Four of these join the frame of a 73 kg farm drone, 480 a year. From the aircraft's centre, at mid-height, each takes the end of a 30 x 80 mm side beam (axis at x = 206, end at y = 114, M5 screws above and below at y = 78 and 104) and of a like cross beam (axis at y = 130, end at x = 133, screws at x = 97 and 123). An octagonal arm, 55 mm across flats, leaves along the 45 degree diagonal; it starts 230 mm out and is held by vertical M6 bolts in 8 mm steel sleeves at 242 and 300 mm. Two M5 screws for a cover hoop enter the cross beam's outer face at x = 120, 18 mm above and below the middle; the hoop then runs outward past the block, its near face at x = 133. Parts clamped above and below lie 88 mm apart. Where they are seated, the beams are milled to 79.2 mm high, and the arm's top, bottom and side flats to 54.2 mm across. Cables up to 10 mm thick run inside, from the arm and the side beam into the cross beam. A cap round the arm closes the block's outer end; the outer bolt's sleeve pins its two tongues, 13.6 mm wide, which reach 24 mm in, 37.4 to 40.8 mm above and below the middle. The arm lifts with 430 N, centred 1,108 mm out; one rotor alone twists it with 99 N m. It works outdoors, in rain.

The arm's lift is the hard case. I give the arm 85 mm of seat, from 230 to 315 mm out, so the mouth bears 430 x (1,108 - 230) / 85 = 4.4 kN. At 480 a year a mould pays, and glass-filled nylon can be ribbed where that force goes.

Both beam seats open toward the aircraft's middle and the arm's seat opens outward, all along one diagonal, so cores can draw on that line. Cells lighten the body round the arm, with a rib behind each edge of the lands that take the lift. The walls have 0.6 degrees of draft, which would let the arm rock; so four lands, 16 mm wide, are milled straight and end in the arm's stop. The octagon's slanting flats stand at least 0.35 mm clear of the arm, so the lands and the bolts' sleeves take the twist.

The beams sit 48 mm deep under walls of about 4 mm. The beam screw holes are 8 mm, for steel bushes that bear the clamping force, since nylon creeps under a screw head.

CAD program (FreeCAD, mm):

```python
"""Corner block."""

import FreeCAD as App
import Part
from FreeCAD import Vector
from math import cos, degrees, pi, radians, sin, sqrt, tan

Y, Z = Vector(0, 1, 0), Vector(0, 0, 1)
BOTH = (1, -1)
CLEAR = {2: 2.4, 3: 3.4, 4: 4.5, 5: 5.5, 6: 6.6}
DRAFT = 0.6
SLANT = tan(radians(DRAFT))


def polar(r, angle):
    return r * cos(radians(angle)), r * sin(radians(angle))


FRAME_TOP, FRAME_WALL, FRAME_SEAM = 44, 4, 0.4
BEAM_W, BEAM_H = 30, 80
SKIM = 0.4  # milled off the top and bottom of a beam's end, and off four flats of the arm's
LIMITER_D = 8
SIDE_X, SIDE_MOUTH, CROSS_Y, CROSS_MOUTH, BEAM_SEAT = 206, 66, 130, 85, 48
SIDE_SCREWS, CROSS_SCREWS = (78, 104), (97, 123)
BAY_X = 135
SOCKET_R, SOCKET_W = 315, 108
CELL_RIB_Y, CELL_RIB_Z, CELL_DEPTH = 8.5, 11, 132.9
CELL_RIB, CELL_WALL, CELL_SKIN, CELL_DRAFT = 2.2, 1.5, 2.8, 0.52  # at the mouth; under the lands the wall is twice as thick
ROOT_AF = 55
ROOT_FROM = 230
ROOT_ROOM = 0.7
ROOT_BOLTS = (242, 300)
SLEEVE_HOLE = 8.2
LAND_R, LAND_W = ROOT_AF / 2 - SKIM + 0.05, 16
HOOP_SCREWS = ((120, 18), (120, -18))
BEAM_TOP = BEAM_H / 2


def level(z):
    return App.Placement(Vector(0, 0, z), App.Rotation())


def corners(x0, x1, y0, y1):
    return [(x0, y0), (x1, y0), (x1, y1), (x0, y1)]


def octagon(flats):
    return [polar(flats / 2 / cos(pi / 8), 22.5 + 45 * k) for k in range(8)]


def normal(a, b):
    """The inward normal of a side of a counterclockwise outline."""
    return Vector(a[1] - b[1], b[0] - a[0], 0).normalize()


def inset(points, distance):
    """Moves each side of a counterclockwise outline inward and keeps the corners sharp."""
    moved = []
    for a, b, c in zip(points[-1:] + points[:-1], points, points[1:] + points[:1]):
        m, n = normal(a, b), normal(b, c)
        v = Vector(b[0], b[1], 0) + (m + n) * (distance / (1 + m.dot(n)))
        moved.append((v.x, v.y))
    return moved


def outline(points, plane, z=0):
    """A closed wire through points of a plane, at a height above it."""
    corner_points = [plane.multVec(Vector(x, y, z)) for x, y in points]
    return Part.makePolygon(corner_points + corner_points[:1])


def pad(points, plane, depth, taper=0):
    """Extrudes an outline from its plane."""
    base = outline(points, plane)
    if not taper:
        return Part.Face(base).extrude(plane.Rotation.multVec(Vector(0, 0, depth)))
    end = outline(inset(points, abs(depth) * tan(radians(taper))), plane, depth)
    return Part.makeLoft([base, end], True, True)


def coned_pad(points, z, height):
    """A drafted pad whose inner corners widen upward as cones."""
    count, run, up = len(points), height * SLANT, Vector(0, 0, height)
    base = [Vector(x, y, z) for x, y in points]
    sides = [normal(points[k], points[(k + 1) % count]) for k in range(count)]
    tips = []
    for k, v in enumerate(base):
        m, n = sides[k - 1], sides[k]
        if m.cross(n).z > 0:
            tip = v + up + (m + n) * (run / (1 + m.dot(n)))
            tips.append((tip, tip, False))
        else:
            tips.append((v + up + m * run, v + up + n * run, True))
    faces, rim = [Part.Face(Part.makePolygon(base + base[:1]))], []
    for k in range(count):
        j = (k + 1) % count
        start, end, inner = tips[j]
        faces.append(Part.Face(Part.makePolygon([base[k], base[j], start, tips[k][1], base[k]])))
        rim.append(Part.LineSegment(tips[k][1], start).toShape())
        if inner:
            turn = degrees(sides[k].getAngle(sides[j]))
            faces.append(Part.LineSegment(base[j], start).toShape().revolve(base[j], Vector(0, 0, -1), turn))
            middle = base[j] + up + (sides[k] + sides[j]).normalize() * run
            rim.append(Part.Arc(start, middle, end).toShape())
    faces.append(Part.Face(Part.Wire(rim)))
    return Part.makeSolid(Part.makeShell(faces))


def holes(points, d, z0, z1):
    return [Part.makeCylinder(d / 2, z1 - z0, Vector(x, y, z0)) for x, y in points]


DIAGONAL = Vector(1, 1, 0).normalize()
ACROSS = Vector(1, -1, 0).normalize()
MOUTH = App.Placement(DIAGONAL * SOCKET_R, App.Rotation(ACROSS, Z, DIAGONAL * -1, "ZXY"))
BAND = SOCKET_W / sqrt(2)
FAR, NEAR = (SOCKET_R + SOCKET_W / 2) / sqrt(2), (SOCKET_R - SOCKET_W / 2) / sqrt(2)
SIDE_IN, SIDE_OUT = SIDE_X - BEAM_W / 2 - FRAME_WALL, SIDE_X + BEAM_W / 2 + FRAME_WALL
CROSS_IN, CROSS_OUT = CROSS_Y - BEAM_W / 2 - FRAME_WALL, CROSS_Y + BEAM_W / 2 + FRAME_WALL
CORNER = [(SIDE_IN, SIDE_MOUTH), (SIDE_OUT, SIDE_MOUTH), (SIDE_OUT, SIDE_OUT - BAND), (FAR, NEAR), (NEAR, FAR), (BAY_X, BAY_X + BAND), (BAY_X, CROSS_OUT),
          (CROSS_MOUTH, CROSS_OUT), (CROSS_MOUTH, CROSS_IN), (SIDE_IN, CROSS_IN)]


def root_seat(mouth, seat, depth):
    """The drafted room for a root arm. A land on each of four flats is milled straight, and ends in the arm's stop."""
    flats = [mouth * App.Placement(Vector(0, 0, 0), App.Rotation(Z, 90 * k)) for k in range(4)]
    room = pad(octagon(ROOT_AF + ROOT_ROOM + 2 * seat * SLANT), mouth, depth, DRAFT)
    for flat in flats:
        room = room.cut(pad(corners(LAND_R - 0.2, ROOT_AF, -LAND_W / 2, LAND_W / 2), flat, depth, -DRAFT))
    for flat in flats[:2]:
        room = room.fuse(pad(corners(-LAND_R, LAND_R, -LAND_W / 2 - 2, LAND_W / 2 + 2), flat, seat))
    return room.removeSplitter()


def beam_rooms():
    """The seats of side beam and cross beam, and the cable way between them; they open toward the aircraft's middle"""
    side, cross, end = SIDE_X + BEAM_W / 2 + 0.05, CROSS_Y + BEAM_W / 2 + 0.05, CROSS_MOUTH + BEAM_SEAT
    rooms = []
    for half, tight, walls in ((BEAM_TOP - SKIM + 0.1, (side, SIDE_MOUTH + BEAM_SEAT), [(side, side - BAND), (side, SIDE_MOUTH - 1)]),
                               (BEAM_TOP - SKIM + 0.1, (end, cross), [(CROSS_MOUTH - 1, cross), (end, cross), (end, CROSS_IN + 10), (end + 11, CROSS_IN - 1)]),
                               (15, (SIDE_X, CROSS_Y), [(end - 5, CROSS_Y + 10), (side - 2, CROSS_Y + 10)])):
        mouth = []
        for at, turn in ((walls[-1], 1), (walls[0], -1)):
            dx, dy = polar(160, 45 + turn)
            mouth.append((at[0] - dx, at[1] - dy))
        room = pad(walls + mouth, level(-FRAME_TOP), 2 * FRAME_TOP)
        plane = App.Placement(Vector(tight[0], tight[1], 0) - ACROSS * 100, App.Rotation(DIAGONAL, Z, ACROSS, "ZXY"))
        wedge = pad([(-200, half + 200 * SLANT), (50, half - 50 * SLANT), (50, 50 * SLANT - half), (-200, -half - 200 * SLANT)], plane, 200)
        rooms.append(room.common(wedge))
    return rooms


def corner_cells():
    """The root arm's seat and the cells round it; a rib stands behind each edge of the lands that take the lift"""
    arm = root_seat(MOUTH, SOCKET_R - ROOT_FROM, CELL_DEPTH)
    x_out, y_out = SOCKET_W / 2 - CELL_SKIN, FRAME_TOP - CELL_SKIN
    wall = (ROOT_AF + 2.5 + 2 * CELL_WALL) / 2
    bend = wall * tan(pi / 8)
    x_mid, x_in = CELL_RIB_Y - CELL_RIB / 2, CELL_RIB_Y + CELL_RIB / 2
    y_mid, y_in = CELL_RIB_Z - CELL_RIB / 4, CELL_RIB_Z + CELL_RIB / 4
    outlines = [corners(-x_mid, x_mid, wall, y_out), corners(-x_mid, x_mid, -y_out, -wall),
                corners(wall, x_out, -y_mid, y_mid), corners(-x_out, -wall, -y_mid, y_mid)]
    for sx in BOTH:
        for sy in BOTH:
            points = [(sx * x, sy * y) for x, y in ((x_in, wall), (bend, wall), (wall, bend), (wall, y_in), (x_out, y_in), (x_out, y_out), (x_in, y_out))]
            outlines.append(points if sx == sy else points[::-1])
    cells = [pad(points, MOUTH, CELL_DEPTH, CELL_DRAFT) for points in outlines]
    bay = pad([(BAY_X + 2.4, SOCKET_R), (BAY_X + 2.4, CROSS_OUT), (BAY_X, CROSS_OUT - 3), (BAY_X, CROSS_IN + 12), (BAY_X + 9, CROSS_IN + 3), (SOCKET_R, CROSS_IN + 3), (SOCKET_R, SOCKET_R)],
              level(-FRAME_TOP), 2 * FRAME_TOP)
    return [room.common(bay) for room in [*cells, arm]]


CORNER_HOLES = [(SIDE_X, y) for y in SIDE_SCREWS] + [(x, CROSS_Y) for x in CROSS_SCREWS]
BOLT_HOLES = [polar(r, 45) for r in ROOT_BOLTS]


def make_corner_block():
    seam = inset(CORNER, BEAM_TOP * SLANT + FRAME_SEAM)
    p = coned_pad(CORNER, 0, BEAM_TOP).multiFuse([
        coned_pad(seam, BEAM_TOP, FRAME_WALL),
        pad(CORNER, level(0), -BEAM_TOP, DRAFT),
        pad(seam, level(-BEAM_TOP), -FRAME_WALL, DRAFT),
    ]).removeSplitter()
    tools = [room for room in [*beam_rooms(), *corner_cells()] if room.Solids]
    tools += holes(CORNER_HOLES, LIMITER_D, -FRAME_TOP, FRAME_TOP)
    tools += holes(BOLT_HOLES, SLEEVE_HOLE, -FRAME_TOP, FRAME_TOP)
    for x, z in HOOP_SCREWS:
        tools.append(Part.makeCylinder(CLEAR[5] / 2, BEAM_W, Vector(x, CROSS_Y, z), Y))
    for tool in tools:
        p = p.cut(tool)
    return p.removeSplitter()


result = make_corner_block()
Part.show(result)
```
